Two screws pull a prosthetic ankle down onto a wooden keel. Their force has to be spread over the wood from below.

Interfaces, from the point midway between the screws:

- Screws: M8, 12 mm to each side across the foot.
- Under each head sits a conical spring washer, 18 mm outside and 8.4 mm inside, pressing with 6 kN.
- Keel: plywood with its end grain down and 8.5 mm holes. Its flat reaches 13.8 mm to the front and to the rear, and is 48 mm wide in the smallest size.
- Depth: 14 mm from the wood to the tread. Washers, 4.4 mm screw heads and a closing plug share it.
- The pressure on the wood should stay under 15 MPa.
- Some damp gets in. Screws are undone and tightened again at service.
- 3,000 pieces a year.

One plate for both screws gives more area than two washers and can't turn. It measures 26 × 43 mm with 8 mm corners, inside the flat and inside the narrowest keel. Less the corners and two 8.5 mm holes, that is 950 mm². The screws' 12 kN then press the wood with 12.6 MPa.

Each spring washer stands on its outer rim, and the plate reaches 4 mm past it along the foot. To spread the force without dishing, and without the rim digging in at each retightening, the plate is alloy steel 42CrMo4, hardened. It is 2.28 mm thick, which leaves most of the depth to the heads and the plug.

The part is flat with two holes, so it is laser-cut from sheet. After hardening it is tumbled to take off the burr and zinc plated against damp. Plating leaves hydrogen in hard steel, which can crack it under the screws' lasting pull, so the plate is baked at about 200 °C within four hours of plating.

The model, in CadQuery:

```python
"""Load plate. A hardened washer for both bolts, which spreads their pull over the keel"""

import cadquery as cq

BOLT_Y = 12
BOLT_HOLE = 8.5
PLATE_T, PLATE_W, PLATE_L, PLATE_CORNER = 2.28, 26, 43, 8

plate = (
    cq.Workplane("XY")
    .rect(PLATE_W, PLATE_L)
    .extrude(PLATE_T)
    .edges("|Z")
    .fillet(PLATE_CORNER)
    .faces(">Z")
    .workplane(origin=(0, 0, PLATE_T))
    .pushPoints([(0, BOLT_Y), (0, -BOLT_Y)])
    .hole(BOLT_HOLE)
)

result = plate
```
